The fulcrum of a corkscrew: this rivet joins a swinging arm to the handle and carries up to 400 N across it. Sizes are from the handle's middle plane. Two steel plates run from 0.65 to 2.65 mm on each side and bear on the rivet through 3.1 mm holes. A blade turns between them. The arm's ears, 0.9 mm thick at the rivet, run from 4.85 to 5.75 mm, with a 3.1 mm hole in the near one and 2.5 mm in the far one. Disc springs press the ears outward with 85 N each, and that force depends on the ears staying 9.7 mm apart inside. The rivet is fitted from the near side and closed on the far side, next to a plated plastic cover. It must not rust. 100,000 a year.

If closing the rivet squeezed the ears together, each corkscrew would have a different friction. So the 3 mm shank ends in a shoulder against the inside of the far ear. The near head and this shoulder fix the width, however hard the end is set.

Beyond the shoulder, a thinner end passes through the far ear, swells to fill the 2.5 mm hole, and is spun into a second head. Spinning is gentler on the plated cover than hammering.

Each ear pulls with 200 N at 3.65 mm from the plate's middle. On a 3 mm shank that is 730 N mm / 2.65 mm³ = 275 MPa. Cold-drawn 304 wire bears this; annealed wire would not have a safe margin.

Both heads are domed, 3.6 mm across and 0.75 mm high, wide enough to cover the holes.

The part in FreeCAD (millimetres):

```python
"""Main rivet. As set, with two heads; with a tail, as it comes from the header. Its shoulder lies against the far flank, and fixes the arm's width."""

import math

import FreeCAD as App
import Part
from FreeCAD import Vector

RIVET_D = 3
TENON_D, TENON_HOLE = 2.4, 2.5  # the thinner end as made, and the far ear's hole, which it swells to fill as it is set
RIVET_HEAD_D, RIVET_HEAD_H, RIVET_DOME = 3.6, 0.75, 0.55
ARM_T = 1.2
RECESS_DEPTH = 0.3
GAP = 1.3
PLATE_T = 2
WASHER_T = 1.8
DISC_FITTED = 0.4
PLATE_OUT = GAP / 2 + PLATE_T
WASHER_OUT = PLATE_OUT + WASHER_T
ARM_W = 2 * (WASHER_OUT + DISC_FITTED + ARM_T)


def dome(diameter, top, way=1):
    """The outline of a domed end, as three points of its arc from its rim to the axis at z = way * top."""
    radius = (diameter ** 2 / 4 + RIVET_DOME ** 2) / (2 * RIVET_DOME)
    angle = math.asin(diameter / 2 / radius) / 2
    middle = Vector(radius * math.sin(angle), 0, way * (top - radius + radius * math.cos(angle)))
    return Vector(diameter / 2, 0, way * (top - RIVET_DOME)), middle, Vector(0, 0, way * top)


recess = RECESS_DEPTH
tail = 0

grip, shoulder = ARM_W / 2 - recess, ARM_T - ARM_W / 2
rim, middle, tip = dome(RIVET_HEAD_D, grip + RIVET_HEAD_H)
edges = [Part.Arc(tip, middle, rim).toShape()]
points = [
    rim,
    Vector(RIVET_HEAD_D / 2, 0, grip),
    Vector(RIVET_D / 2, 0, grip),
    Vector(RIVET_D / 2, 0, shoulder),
]
if tail:
    end = Vector(0, 0, -grip - tail)
    points += [
        Vector(TENON_D / 2, 0, shoulder),
        Vector(TENON_D / 2, 0, -grip - tail),
        end,
    ]
    edges += Part.makePolygon(points).Edges
else:
    rim, middle, end = dome(RIVET_HEAD_D, grip + RIVET_HEAD_H, -1)
    points += [
        Vector(TENON_HOLE / 2, 0, shoulder),
        Vector(TENON_HOLE / 2, 0, -grip),
        Vector(RIVET_HEAD_D / 2, 0, -grip),
        rim,
    ]
    edges += Part.makePolygon(points).Edges
    edges.append(Part.Arc(rim, middle, end).toShape())
edges.append(Part.LineSegment(end, tip).toShape())

profile = Part.Face(Part.Wire(edges))
result = profile.revolve(Vector(0, 0, 0), Vector(0, 0, 1), 360)
Part.show(result)
```
